- Hangs one side of a robot's claw on the forearm. One per robot, 2,000 a year.
- The claw's body is two level plates, each 3 mm thick, drawn together by four screws. A servo's ears, 2.5 mm thick, lie between them too.
- Datum: wrist axis, midway between the plates.
- Both plates have a recess in their side edge, 8.9 mm long and 3 mm deep, centred on the axis. The lug stands upright in it.
- An M3 screw on the axis comes from outside through the forearm, which turns on it; the lug must hold its thread.
- The lug must be gripped firmly, even before the servo's ears are.
- The nearest clamping screws stand 14 mm behind and 16.5 mm ahead of the axis.
- Load: about 1 N, in any direction across the axis.

An upright plate between two level ones can be held without screws of its own if it has tongues for them to clamp. The lug is therefore a small cross, laser cut from 3 mm acrylic to fill the recess's depth.

The tongues are 2.7 mm high against the ears' 2.5 mm, so the plates meet them first; the screws then bend the plates' ends down on to the ears. Over both tongues the lug is 18 mm long, clear of the clamping screws.

The middle is 8.7 mm square: 2.7 mm plus two plates, so it ends flush with them, and has 0.2 mm of play in the 8.9 mm recess. It takes a drilled and tapped M3 thread on the axis with 2.8 mm of sheet above and below, ample for 1 N.

CAD program (OpenSCAD, mm):

```openscad
// Left wrist lug.

$fn = 96;

T = 3;  // extruded acrylic sheet, within 0.15
M3 = 3;
TAPPED = M3;  // drilled and tapped, so that its screw leaves the acrylic without hoop stress
EAR_T = 2.5;
TONGUE_H = EAR_T + 0.2;  // the screws clamp the lugs' tongues first, and then draw the plates' ends on to the servo's ears
LUG = TONGUE_H + 2 * T;
TONGUE = 18;
CORNER_R = 1;

// Its tongues are clamped between the claw's two plates
module wrist_lug() {
    offset(r = CORNER_R)
        square(LUG - 2 * CORNER_R, center = true);
    square([TONGUE, TONGUE_H], center = true);
}

linear_extrude(height = T)
    difference() {
        wrist_lug();
        circle(d = TAPPED);
    }
```
